Between a servo's output shaft and its position sensor we need a small link that passes on rotation without any play, yet lets the two axes sit up to 0.1 mm apart in any direction. It carries only the sensor's own friction.

The sensor shaft is 1.5 mm across, with a flat 0.45 mm from its axis. The output shaft has a D-shaped socket: 2.8 mm wide, its flat 1.35 mm from the axis, its round end centred 0.1 mm to the other side. Both flats face the same way at neutral. Along the axis there is 2.2 mm between a fixed post and the socket's end.

The link goes on the sensor first. The output then comes down over it, with a bearing of 4 mm bore leading. Temperatures run from -20 to 60 °C, and 2,000 are needed each year.

No play in rotation and freedom sideways means gripping in one direction and sliding in the other, crosswise inside and outside.

Outside, the link is a D 2.85 mm wide, so the socket grips it by 0.05 mm. Its flat is at 1.175 mm and its round end is centred 0.05 mm toward the flat. Inside, the hole is 1.8 mm long across the link and 1.15 mm from its round side to its flat. It grips the sensor's flat by 0.05 mm, so moulding scatter does not open a gap. But the shaft then pushes the link's flat out by 0.05 mm, to 1.225 mm, which leaves 0.125 mm to slide toward the flat and as much toward the round end. With its flat at 1.25 mm and its round end centred on the axis, the link would have only 0.05 mm and 0.075 mm of the 0.1 mm needed.

Along the sensor's flat the hole has 0.15 mm each way, or 0.125 mm once the socket squeezes the link by 0.05 mm; a hole 1.7 mm long would leave 0.075 mm. The 0.025 mm to spare on each slide is for moulding scatter of 0.02 mm.

Acetal is slippery and springy, and moulding forms the flatted hole directly. An outer grip of 0.02 mm would be too small, though: at -20 °C the link shrinks 0.01 mm more than the brass socket, and a link moulded 0.02 mm under size would then have a gap of 0.01 mm, or about half a degree of play each way. Of 0.05 mm, 0.02 mm is still left. The thinnest wall is 0.52 mm.

The outer corners lie 1.85 mm from the axis, or 1.88 mm once the shaft has pushed the flat out, and pass through the 4 mm bearing bore. A length of 1.9 mm leaves 0.3 mm free, and chamfers at both entries help blind assembly.

The part in FreeCAD (millimetres):

```python
"""Coupler. Its corners pass through the lower bearing's bore."""

import math

import FreeCAD as App
import Part
from FreeCAD import Vector

EDGE = 0.3
SOCKET_WIDTH = 2.8
SOCKET_FLAT = 1.35
COUPLER_L = 1.9
COUPLER_PRESS = 0.05  # in the socket; outlasts moulding scatter and the cold
COUPLER_SLIDE = 0.1
COUPLER_SPARE = 0.025  # on each slide, for moulding scatter
COUPLER_GRIP = 0.05  # on the sensor's flat, which must have no play
POT_SHAFT_D = 1.5
POT_FLAT = 1.2


def dee(width, centre, flat):
    """Half round toward -y, about that centre, and square toward +y, up to the flat."""
    right = Vector(width / 2, centre, 0)
    left = Vector(-width / 2, centre, 0)
    sides = Part.makePolygon([right, Vector(width / 2, flat, 0), Vector(-width / 2, flat, 0), left])
    arc = Part.Arc(left, Vector(0, centre - width / 2, 0), right).toShape()
    return Part.Face(Part.Wire(sides.Edges + [arc]))


def slot(separation, radius, flat, z):
    """A slot along x, cut off toward +y at the flat."""
    c = separation / 2
    x = c + math.sqrt(radius**2 - flat**2)
    bottom_left, bottom_right = Vector(-c, -radius, z), Vector(c, -radius, z)
    top_left, top_right = Vector(-x, flat, z), Vector(x, flat, z)
    return Part.Wire([
        Part.LineSegment(bottom_left, bottom_right).toShape(),
        Part.Arc(bottom_right, Vector(c + radius, 0, z), top_right).toShape(),
        Part.LineSegment(top_right, top_left).toShape(),
        Part.Arc(top_left, Vector(-c - radius, 0, z), bottom_left).toShape(),
    ])


# The sensor's shaft pushes the flat out by its grip, and the socket squeezes the hole shorter by its own
coupler = dee(
    SOCKET_WIDTH + COUPLER_PRESS,
    COUPLER_SPARE + COUPLER_PRESS / 2,
    SOCKET_FLAT - COUPLER_SLIDE - COUPLER_SPARE - COUPLER_GRIP,
).extrude(Vector(0, 0, COUPLER_L))
coupler = coupler.makeChamfer(EDGE, [e for e in coupler.Edges if e.CenterOfMass.z > COUPLER_L - 1e-3])

# The hole's lead-in is a loft, from the wide mouth to the hole's own outline
mouth, hole = [
    slot(
        2 * (COUPLER_SLIDE + COUPLER_SPARE) + COUPLER_PRESS,
        POT_SHAFT_D / 2 + wider,
        POT_FLAT - COUPLER_GRIP - POT_SHAFT_D / 2 + wider,
        z,
    )
    for wider, z in ((EDGE, 0), (0, EDGE))
]
coupler = coupler.cut(Part.makeLoft([mouth, hole], True))
coupler = coupler.cut(Part.Face(hole).extrude(Vector(0, 0, COUPLER_L)))

result = coupler
Part.show(result)
```
